Design the piece that ends the turn of an overhead lifting arm from both directions. It rocks on an M12 bolt in the 12.5 mm holes of two lugs 19.85 mm apart, 15 mm above the beam that carries them. Taking the bolt's axis as datum, two polyurethane bumpers of 25 mm diameter stand 30 mm to either side with their tops level with the axis. A 16 mm dog passes overhead on a 137 mm radius; its lower end is 18 mm above the axis, the underside of its 24 mm foot 37 mm, and the disc that holds it is 40 mm above. The dog strikes with up to 10 kN, about 25 mm above the axis, and the blow must reach a bumper. At least 345° of turn must remain. Yearly need: 150.

The blow has to become a push on one bumper, so the piece is a T: an upright tip and two arms 42.5 mm long. The tip reaches 33 mm above the axis, which overlaps the dog by 15 mm and stays 4 mm clear of the dog's foot and 7 mm clear of the disc.

A narrow tip saves travel. At 8 mm wide, dog and tip block asin(12/137) = 5° each way and leave 350°. The price is stress: 10 kN acting 9.5 mm above the neck, on a section 19.05 mm thick and 8 mm deep, gives about 470 MPa. S355 would yield, so the finger is laser-cut from quenched and tempered 42CrMo4 plate.

The arms' undersides lie 0.7 mm below the axis, to squeeze both bumpers slightly and keep the finger upright and free of rattle. The bolt has 0.1 mm of play upward in the finger and 0.25 mm in the lugs, and the bumpers lift the finger by both. With 0.3 mm the squeeze would be gone, 0.05 mm short of taking up the play; 0.7 mm leaves 0.35 mm of squeeze. So lifted, the tip still clears the dog's foot by 3.65 mm. The finger is pressed down while the bolt goes in. The hole is drilled to 12.2 mm for the bolt.

CAD program (build123d, mm):

```python
"""Stop finger. It rocks on a bolt; the dog meets its tip, and one of its arms squeezes a bumper. The bolt's axis is z, and +y is up."""

from build123d import *

T19 = 19.05
FITTED_HOLE = 12.2
FINGER_TIP = 8
FINGER_NECK = 16
FINGER_H = 33
FINGER_HUB_R = 13
FINGER_ARM = 12
BUMPER_D = 25
BUMPER_Y = 30
BUMPER_SQUEEZE = 0.7  # the bolt's play takes up half of it

with BuildPart() as p:
    with BuildSketch() as outline:
        reach = BUMPER_Y + BUMPER_D / 2
        flank = [(reach, -BUMPER_SQUEEZE), (reach, FINGER_ARM / 2), (FINGER_HUB_R - 3, FINGER_ARM), (FINGER_TIP / 2, FINGER_NECK), (FINGER_TIP / 2, FINGER_H)]
        Polygon(*flank, *[(-x, y) for x, y in reversed(flank)], align=None)
        fillet([v for v in outline.vertices() if v.Y > 0], 2)
        Circle(FINGER_HUB_R)
    extrude(amount=T19)
    Hole(FITTED_HOLE / 2)

result = p.part
```
